Inside a ladder's top rung a 10 mm steel rod slides lengthwise to work the length lock. This piece guides the rod's inner end and takes the push of the lock's spring.

- Rung: aluminium, with 21.6 mm between its guiding faces, both in height and in width.
- Spring: 15 mm outside, round the rod. It stands on a steel washer 20 mm across, and pushes this piece away from it with 19 N at rest and 36 N at full stroke.
- The spring's far end is 56 mm from the washer at rest.
- A 3 mm cross pin in the rod, 18 mm long, takes the push. It lies just beyond this piece.
- The stroke is 26 mm toward the washer, and this piece must end it, against a pull of up to 80 N.
- At full stroke the rod is also turned, by some 30°, to hold the lock open. The washer, the spring and this piece turn with it.
- It must run freely without grease, dry or soaked, or the lock won't close.
- 80,000 a year.

Running dry on aluminium points to polyamide 6, injection moulded. Its drawback is damp: it can swell by 2%, about 0.4 mm on this diameter. I make it 20.8 mm across, which leaves 0.8 mm of play when dry and about half of that when soaked.

The shape is a cup round the spring. Its floor, 2.8 mm thick, has a 10.3 mm hole for the rod and passes the spring's push to the cross pin. The skirt is 30 mm long. With the spring's seat 56 mm from the washer, the skirt's rim meets the washer after exactly 26 mm, so the cup is also the stop, and the spring is never squeezed solid.

The long skirt guides the rod as well. Inside it is 16.2 mm, clear of the spring, and both its faces taper by half a degree for the mould. The gate lies in a dimple 0.6 mm deep in the floor's outer face, where its stub can't touch the pin or the rung.

The part in CadQuery (millimetres):

```python
"""Slider. A cup on the inner end of the hook, which is the 10 mm rod. It runs in the rung, holds the spring and stops on the washer.
z = 0 is the spring's seat on the cup's floor, 56 mm from the washer at rest, and z points away from the washer."""

from math import radians, tan
import cadquery as cq

RUNG = 26
RUNG_TREAD = 2.2
HOOK_D = 10
GUIDE_BORE = HOOK_D + 0.3
SLIDER_PLAY = 0.8  # in the rung's bore, so that the slider still runs free when damp has swollen it
SLIDER_L, SLIDER_D, SLIDER_BORE, SLIDER_T = 30, RUNG - 2 * RUNG_TREAD - SLIDER_PLAY, 16.2, 2.8
DIMPLE_AT, DIMPLE_D, DIMPLE_DEEP = 7.6, 4, 0.6  # in the slider's end: it sinks the gate, away from the running face
DRAFT = 1


def turned(*points):
    """A round piece from its half section, (radius, z)."""
    return cq.Workplane("XZ").polyline(points).close().revolve(360, (0, 0, 0), (0, 1, 0))


taper, r = SLIDER_L * tan(radians(DRAFT / 2)), SLIDER_D / 2
slider = turned((GUIDE_BORE / 2, 0), (SLIDER_BORE / 2, 0), (SLIDER_BORE / 2 + taper, -SLIDER_L), (r - taper, -SLIDER_L),
                (r, 0), (r, SLIDER_T - 0.5), (r - 0.5, SLIDER_T), (GUIDE_BORE / 2, SLIDER_T))
dimple = cq.Solid.makeCone(DIMPLE_D / 2 - DIMPLE_DEEP, DIMPLE_D / 2, DIMPLE_DEEP,
                           pnt=cq.Vector(0, DIMPLE_AT, SLIDER_T - DIMPLE_DEEP))

result = slider.cut(cq.Workplane(obj=dimple))
```
